A dressed display figure stands on a single steel tube, and this part holds the tube upright on the cabinet's 9 mm plywood top. With the datum where the tube's axis meets the board's upper face, the tube is 15.88 mm in outside diameter, starts at the board, and has one 4.1 mm hole through its wall at 10 mm height, facing the cabinet's right. The board has four 4.5 mm holes on a 45 mm circle, at 45° to its edges, reachable from below before the board is fitted. An opening for a moving rod begins 41 mm from the axis. A visitor may push the figure with 25 N in any direction 555 mm above the board, or press 100 N down on it, and must not be able to twist or lift it off. Use is indoors; 20 are needed each year.

The push gives 25 × 0.555 = 13.9 N m at the board. Plywood needs that spread out, so the foot is a 60 mm disc, which stays 11 mm clear of the rod's opening. It is 5 mm thick, with four M4 threads for bolts from below. If it tips over its rim toward one bolt, the far bolt carries about 160 N, which is light for M4 steel.

A 26 mm boss rises to 25 mm and grips the tube over about one and a half diameters. Its bore is 16 mm, 0.12 mm over the tube, so the tube slides in by hand.

Two M4 threads enter the boss from the right. The one at 10 mm meets the hole in the tube, so a screw there locks turning and lifting by its shape. The one at 20 mm takes a set screw that presses the tube against the far side of the bore and removes the play.

Everything is round about one axis, so it is turned from free-cutting steel bar, then drilled and tapped in a jig.

The part in build123d (millimetres):

```python
"""Post flange."""

import math
from build123d import *

POST_HOLE = 16
FLANGE_D, FLANGE_T, FLANGE_BOLTS, BOSS_D, FLANGE_H = 60, 5, 45, 26, 25


def toward(point, way, across=None):
    """A place at the point, with z along the way."""
    way = Vector(way).normalized()
    across = Vector(across or ((0, 1, 0) if abs(way.X) > 0.9 else (1, 0, 0)))
    return Location(Plane(Vector(point), across - way * across.dot(way), way))


def bore(point, way, d, depth, sink=0, mode=Mode.SUBTRACT):
    """A hole from the point along the way, countersunk to sink."""
    with Locations(toward(point, way)):
        Cylinder(d / 2, depth, align=(Align.CENTER, Align.CENTER, Align.MIN), mode=mode)
        if sink:
            Cone(sink / 2, d / 2, (sink - d) / 2, align=(Align.CENTER, Align.CENTER, Align.MIN), mode=mode)


def turned(profile):
    """The outline (radius, z), revolved about z."""
    with BuildPart() as part:
        with BuildSketch(Plane.XZ):
            Polygon(*profile, align=None)
        revolve(axis=Axis.Z)
    return part.part


def stepped(steps, hole=0.0, edge=0.3):
    """An outline for turned(): steps of (diameter, from z, to z) round a hole, chamfered at both ends."""
    line = [(d / 2, z) for d, *zs in steps for z in zs]
    (r0, z0), (r1, z1) = line[0], line[-1]
    line = [(r0 - edge, z0), (r0, z0 + edge), *line[1:-1], (r1, z1 - edge), (r1 - edge, z1)]
    return [(hole / 2, z0), *line, (hole / 2, z1)]


def polar(r, degrees):
    return r * math.cos(math.radians(degrees)), r * math.sin(math.radians(degrees))


FLANGE_TAPS = [polar(FLANGE_BOLTS / 2, a) for a in (45, 135, 225, 315)]
FLANGE_PROFILE, FLANGE_SET_ZS = stepped([(FLANGE_D, 0, FLANGE_T), (BOSS_D, FLANGE_T, FLANGE_H)], POST_HOLE, 0.5), (10, 20)

with BuildPart() as part:
    add(turned(FLANGE_PROFILE))
    for x, y in FLANGE_TAPS:
        bore((x, y, 0), (0, 0, 1), 4, FLANGE_T)
    for z in FLANGE_SET_ZS:
        bore((0, 0, z), (1, 0, 0), 4, BOSS_D / 2)

result = part.part
```
